Inside a steel milking cup, a soft sleeve opens and closes round the teat. Datum: the cup's top rim; heights are from there.

- The cup's tube is 39.2 inside. Its foot has a 17 hole, from 155 to 160 below.
- A collar ring 2 thick, with a 41.2 hole, lies on the rim.
- Above it, a separate mouth ring, 45 inside, slips over the sleeve's head, up to 22 above. A nozzle with a 5 mm stem pierces both from the side, 14 above.
- Air pulses between tube and sleeve; both ends must seal. Inside, the vacuum is 43 kPa.
- The barrel must be under lengthwise tension in use.
- Milk leaves below in a tube of 18 outside, down to 210 below. About 6 litres of air a minute must enter there to carry it.
- Milk fat, acid, alkali.
- Four per stall: 1,200 a year.

NBR resists milk fat and keeps its spring. I mould the sleeve in a split mould round a core. The bore only narrows on its way down, from 40.4 mm in the head to 23 in the barrel and 10 in the milk tube, so the core can be pulled out through the open head.

The barrel's wall is about 2.5 mm, thin enough to fold. At the rim, the outside is 2 mm larger than the cup's bore, and in the foot 1 mm larger than its hole; that squeeze seals the pulse chamber. The head is 45.5 mm, half a millimetre over the mouth ring.

Two beads of 21 mm stand on the milk tube, 11 mm apart. The sleeve goes in on the lower one and is then pulled through to the upper, which stretches 151 mm of it by 7%.

After moulding, two holes are pierced: 4.5 mm for the nozzle, which seals on its stem, and 0.8 mm in the milk tube for the air.

CAD program (build123d, mm):

```python
"""Liner. The cup's top rim is at z = 155. Drawn as moulded, on its lower bead. For milking it is pulled through to the upper one, which stretches the barrel by 7%."""

import math
from build123d import *

UP, DOWN, RIGHT, LEFT, BACK, FRONT = (Vector(v) for v in ((0, 0, 1), (0, 0, -1), (1, 0, 0), (-1, 0, 0), (0, 1, 0), (0, -1, 0)))
BASED = (Align.CENTER, Align.CENTER, Align.MIN)
CUT = Mode.SUBTRACT
CUP_SHELL = (42.4, 1.6)
CUP_Z = (15, 155)
LINER_TOP = 185
LINER_TAIL = -55
DIP_Z, DIP_PORT, AIR_VENT, VENT_Z = 169, 4.5, 0.8, -25  # the vent admits 6 litres a minute, which carry the milk away
MOUTH_CHAMBER = 40
LINER_HEAD = 50
COLLAR_FLANGE = 2
LINER_BEAD = 21
LINER_STRETCH = 11
HEAD_WALL, HEAD_SEAT, HEAD_TOP = 2.5, CUP_Z[1] + COLLAR_FLANGE, LINER_TOP - 8
HEAD_SQUEEZE = 2
MILK_HOSE = 18


def along(point, way, across=None):
    """A place whose z axis points the given way."""
    return Location(Plane(origin=Vector(point), z_dir=Vector(way), x_dir=across))


def rounded(before, corner, after, radius):
    """Start, middle and end of the arc that rounds a corner."""
    a, b = (corner - before).normalized(), (after - corner).normalized()
    half = math.radians(a.get_angle(b)) / 2
    reach = radius * math.tan(half)
    return corner - a * reach, corner + (b - a).normalized() * (radius / math.cos(half) - radius), corner + b * reach


def chain(stops):
    """Edges through single points and three-point arcs, with lines between them."""
    edges = []
    for here, there in zip(stops, stops[1:]):
        if len(here) == 3:
            edges.append(Edge.make_three_point_arc(*here))
        if (there[0] - here[-1]).length > 1e-6:
            edges.append(Edge.make_line(here[-1], there[0]))
    return Wire(edges)


def outline(corners):
    """A sketch through corners (x, y) or (x, y, radius); a negative radius is a chamfer."""
    points, stops = [Vector(*c[:2]) for c in corners], []
    for k, (p, corner) in enumerate(zip(points, corners)):
        size, before, after = corner[2] if len(corner) > 2 else 0, points[k - 1], points[(k + 1) % len(points)]
        if size < 0:
            stops += [(p - (other - p).normalized() * size,) for other in (before, after)]
        else:
            stops.append(rounded(before, p, after, size) if size else (p,))
    return Face(chain(stops + stops[:1]))


def pins(points, diameter, length, way=UP, mode=Mode.ADD):
    with Locations(*[along(p, way) for p in points]):
        Cylinder(diameter / 2, length, align=BASED, mode=mode)


def holes(points, diameter, depth, way=DOWN):
    pins(points, diameter, depth, way, CUT)


def turned(profile, places=(Pos(),), mode=Mode.ADD):
    """Revolves corners (diameter, z) or (diameter, z, radius or -chamfer) about z."""
    solid = Solid.revolve(Plane.XZ * outline([(d / 2, *rest) for d, *rest in profile]), 360, Axis.Z)
    add([solid.moved(place) for place in places], mode=mode)


def liner_bore():
    """The mouthpiece's chamber, the barrel, and the short milk tube."""
    base, floor = HEAD_SEAT + 3, CUP_Z[0] - 15
    return [(MOUTH_CHAMBER + 0.4, HEAD_TOP), (MOUTH_CHAMBER, base, 2), (23, base, 2), (22, floor + 42, 20), (11, floor + 18), (10, LINER_TAIL)]


is_pierced = True

rim, bore, floor = CUP_Z[1], CUP_SHELL[0] - 2 * CUP_SHELL[1] + HEAD_SQUEEZE, CUP_Z[0] - 15
beads = [corner for z in (floor - 5, floor - 5 + LINER_STRETCH) for corner in ((MILK_HOSE, z - 5), (LINER_BEAD, z - 1), (LINER_BEAD, z), (MILK_HOSE, z))]
lap = LINER_HEAD - 2 * HEAD_WALL + 0.5
head = [(bore, rim - 8), (bore, HEAD_SEAT), (lap, HEAD_SEAT), (lap, HEAD_TOP, -1)]
with BuildPart() as liner:
    turned([(MILK_HOSE, LINER_TAIL), *beads, (MILK_HOSE, floor + 18), (27, floor + 41, 20), (28, rim - 14, 3), *head, *liner_bore()])
    holes([(-LINER_HEAD / 2, 0, DIP_Z)], DIP_PORT, 10, RIGHT)
    if is_pierced:
        holes([(MILK_HOSE / 2, 0, VENT_Z)], AIR_VENT, 6, LEFT)

result = liner.part
```
